This part closes the top and one side of a plug-in power supply, 260 x 110 x 70 mm. Datum: front lower corner on that side; x rearward, y across, z up.

- Lies on a base flange at z 69 and a wall at y 1. Their M3 threads are at y 103.5, x 29, 133, 228; and at (x, z) 15/62.5, 38/11, 135/32, 212/11, 212/62.5.
- Clears two base tabs, 7 wide, at x 16 and 211.
- The bay leaves 0.5 mm a side: no screw heads outside.
- Holds a lever's 5 mm clinch pin at (-11.5, 27), loaded with 25 N. The lever turns underneath.
- Seats a contact strip, 44.4 x 8.2, centred at (59, 56.5). Its five hook pairs, 10 apart, grip 1 mm sheet. It is 2.07 high and must stand out 1 mm.
- Carries an earth blade, foot 24 x 7.6, on plane x 259 at (y 89, z 64.3); M2.5 screws 18 apart.
- Laps the rear panel's outer face, x 259. The panel, 1 mm thick, is cut away above z 60 from y 76.5 to 101.5, which leaves room for the blade's seat.
- Leaves in sight the two screws that hold the rear panel to the base's wall, at (x, z) 251.5/14.5 and 251.5/55.5.
- 20,000 a year.

The cover has to be thin, conductive and flush, so it is 1 mm galvanised steel from a progressive die. One bend with a 1 mm inner radius joins top and side. All eight screw seats are countersunk.

An ear runs 23 mm forward of the case to carry the pivot pin. A pressed pip, 0.3 mm high, keeps the lever from rubbing on it. The strip's recess is 1 mm deep, which leaves 2.07 - 1 = 1.07 mm of the arches outside. Five pairs of slots take the hooks.

At the rear there are two folds, with reliefs at their ends. The wide one comes down to z 64.5 to lap the rear panel. The other is 24 mm wide, stands 1 mm further in and reaches down to z 60.5, so the blade's foot bears on it. Windows of 7.6 mm in the bend take the base's tabs with 0.3 mm at each side.

CAD program (CadQuery, mm):

```python
"""Cover."""

import cadquery as cq

L, W, H, T, BEND_R = 260, 110, 70, 1, 1
OUTER_R = BEND_R + T
MID = H / 2
RELIEF = 1.2
CSK_D = 6
CSK_HOLE = 4.6
TOP_SEATS = [(x, 103.5) for x in (29, 133, 228)]
SIDE_SEATS = [(15, 62.5), (38, 11), (135, 32), (212, 11), (212, 62.5)]
REAR_SIDE_SEATS = [(251.5, MID + z) for z in (-20.5, 20.5)]
COVER_HOLES, COVER_HOLE, SIGHT_HOLE = [(10, 32), (10, 84)], 2.5, 3
TAB_X, TAB_W, TAB_PLAY = (16, 211), 7, 0.3  # the base's tabs stand in windows of the cover's bend
WALL_FOOT = 0.5
EAR = [(0, 45, 0), (-23, 45, 15), (-23, 19.5, 9), (0, 19.5, 5)]  # x, y, corner radius
PIVOT = (-11.5, 27)
PIVOT_D = 5
PIP, PIP_D, PIP_H = (-15, 35), 3, 0.3  # keeps the lever from rubbing on the ear
RECESS, RECESS_W, RECESS_L, RECESS_R, RECESS_H = (59, 56.5), 14.5, 47.5, 1, 1
FINGERS = 9
FINGER_PITCH = 5
FINGER_Y = [(k - (FINGERS - 1) / 2) * FINGER_PITCH for k in range(FINGERS)]
SLOT_X, SLOT_W, SLOT_L = 4.7, 2.8, 4.7
SLOTS = [(RECESS[0] + x, RECESS[1] + y) for x in (-SLOT_X, SLOT_X) for y in FINGER_Y[::2]]
PANEL_X = L - T  # the rear panel's outer face
PLUG_Y = 89
GUIDE_Z = 64.3
GUIDE_FOOT_W = 24
GUIDE_SCREW = 9
GUIDE_HOLE = 2.9
GUIDE_SCREWS = [PLUG_Y - GUIDE_SCREW, PLUG_Y + GUIDE_SCREW]
GUIDE_FOLD, GUIDE_FOLD_Z = (PLUG_Y - GUIDE_FOOT_W / 2, PLUG_Y + GUIDE_FOOT_W / 2), 60.5  # the cover's two rear folds
FOLD, FOLD_Z = (2.5 + RELIEF, GUIDE_FOLD[0] - RELIEF), 64.5


def bent(plane, root, corner, foot):
    """The section of a strip that runs from root along the top to the corner and bends down to its foot."""
    side = 1 if root > corner else -1
    return (
        plane.moveTo(root, H)
        .lineTo(corner + side * OUTER_R, H)
        .tangentArcPoint((corner, H - OUTER_R), relative=False)
        .lineTo(corner, foot)
        .lineTo(corner + side * T, foot)
        .lineTo(corner + side * T, H - OUTER_R)
        .tangentArcPoint((corner + side * OUTER_R, H - T), relative=False)
        .lineTo(root, H - T)
        .close()
    )


def rounded(w, l, r):
    return cq.Sketch().rect(w, l).vertices().fillet(r)


top = cq.Workplane("XY", origin=(0, 0, H))
near = cq.Workplane("XZ")
rear = cq.Workplane("YZ", origin=(PANEL_X, 0, 0))

# The flat of the cover with its ear, pip and finger recess
cover = (
    cq.Workplane("XY", origin=(0, 0, H - T))
    .polyline([(0, OUTER_R), (L, OUTER_R), (L, W), (0, W)] + [p[:2] for p in EAR])
    .close()
    .extrude(T)
)
for x, y, r in EAR[1:]:
    cover = cover.edges(cq.selectors.NearestToPointSelector((x, y, H - T / 2))).fillet(r)
cover = cover.copyWorkplane(top).pushPoints([PIVOT]).hole(PIVOT_D, T)

recess = (
    cq.Workplane("XY", origin=(*RECESS, H))
    .placeSketch(
        rounded(RECESS_W + 2 * RECESS_H, RECESS_L + 2 * RECESS_H, RECESS_R + RECESS_H),
        rounded(RECESS_W, RECESS_L, RECESS_R).moved(cq.Location((0, 0, -RECESS_H))),
    )
    .loft()
)
pip = cq.Workplane("XY", origin=(*PIP, H)).circle(PIP_D / 2).extrude(-PIP_H)
for dent in (recess, pip):
    cover = cover.union(dent.translate((0, 0, -T))).cut(dent)
cover = cover.copyWorkplane(top).pushPoints(SLOTS).rect(SLOT_W, SLOT_L).cutBlind(-(T + RECESS_H))

# Rear folds
for (y0, y1), x, z in ((FOLD, L, FOLD_Z), (GUIDE_FOLD, PANEL_X, GUIDE_FOLD_Z)):
    root = x - OUTER_R - T
    notch = cq.Workplane("XY", origin=(root, y0 - RELIEF, H - T)).box(
        L - root, y1 - y0 + 2 * RELIEF, T, centered=False
    )
    fold = bent(cq.Workplane("XZ", origin=(0, y1, 0)), root, x, z).extrude(y1 - y0)
    cover = cover.cut(notch).union(fold)

# Side wall
cover = cover.union(bent(cq.Workplane("YZ"), FOLD[0] - RELIEF, 0, WALL_FOOT).extrude(L))

# Windows and holes
cover = (
    cover.copyWorkplane(top)
    .pushPoints([(x, (OUTER_R + TAB_PLAY) / 2) for x in TAB_X])
    .rect(TAB_W + 2 * TAB_PLAY, OUTER_R + TAB_PLAY)
    .cutBlind(-OUTER_R)
)
cover = cover.copyWorkplane(top).pushPoints(COVER_HOLES).hole(COVER_HOLE, OUTER_R)
cover = cover.copyWorkplane(top).pushPoints(TOP_SEATS).cskHole(CSK_HOLE, CSK_D, 90, T)
cover = cover.copyWorkplane(near).pushPoints(SIDE_SEATS).cskHole(CSK_HOLE, CSK_D, 90, T)
cover = cover.copyWorkplane(near).pushPoints(REAR_SIDE_SEATS).hole(SIGHT_HOLE, T)
cover = cover.copyWorkplane(rear).pushPoints([(y, GUIDE_Z) for y in GUIDE_SCREWS]).hole(GUIDE_HOLE, T)

result = cover
```
